Each vacuum circuit of a glass lifter needs a reserve of at least 0.8 litre. The same part is the middle of one of the frame's two long beams.

Datum: the middle of the beam, on its rear face, which looks toward the glass.
- Both ends are closed by welded steel caps, whose inner faces are 168.65 mm either side of the middle.
- Beyond the caps the beam goes on as 44.45 mm square tube, flush at the rear, top and bottom.
- The lifter's front covers lie 77 mm ahead of the rear face; nothing may pass them.
- A centre plate is welded to the inner long side, 92 mm either way.
- Load: 180 N m of bending at the plate's edge, pane upright, with up to 85 kPa of vacuum inside.
- Condensed water must be let out at the rear, through a G1/8 plug with 7 mm of thread.

600 a year. It must stay airtight and weldable.

A closed beam can hold the air itself, so this is a length of rectangular steel tube, S355, sawn to 337.3 mm. I take 76.2 x 44.45 mm: the height matches the neighbouring tube, and the depth uses the room up to the covers with 0.8 mm to spare. With 2.8 mm walls the inside is 70.6 x 38.85 mm, which gives 0.92 litre.

The wall is settled by welding and thread more than by strength. Bending gives 180,000/9570 = 19 MPa. The vacuum bends the wide side at about 27 MPa, taken as a strip held at its edges.

The only other work is one G1/8 hole in the middle of the rear wall. The wall holds three turns of thread, enough for a plug set in sealant. At half height the hole lies on the neutral line of the upright load. The part is zinc plated with the whole frame after welding, with the tank plugged.

CAD program (OpenSCAD, mm):

```openscad
// Tank. It runs along z from one sawn end at z = 0, centred on the section, with x toward the rear; the brief's datum is at (38.1, 0, 168.65).

$fn = 96;
eps = 0.01;

T_LINK = 6.35;
G18 = 9.728;

// the neighbouring square tube's size, wall and corner radius; the tank has the same height, wall and radius
RAIL = 44.45;
RAIL_WALL = 2.8;
RAIL_R = 3.2;

// the closed middle of each rail is a 0.9 litre vacuum tank
TANK_DEPTH = 76.2;
TANK_END = 175;

module rounded_rectangle(w, h, r) {
    offset(r = r)
        square([w - 2 * r, h - 2 * r], center = true);
}

module box_tube(w, h, wall, r, length) {
    linear_extrude(height = length)
        difference() {
            rounded_rectangle(w, h, r);
            rounded_rectangle(w - 2 * wall, h - 2 * wall, r - wall);
        }
}

TANK_LENGTH = 2 * (TANK_END - T_LINK);

difference() {
    box_tube(TANK_DEPTH, RAIL, RAIL_WALL, RAIL_R, TANK_LENGTH);
    translate([TANK_DEPTH / 2 - 2 * RAIL_WALL, 0, TANK_LENGTH / 2])
        rotate([0, 90, 0])
            cylinder(d = G18, h = 2 * RAIL_WALL + eps);
}
```
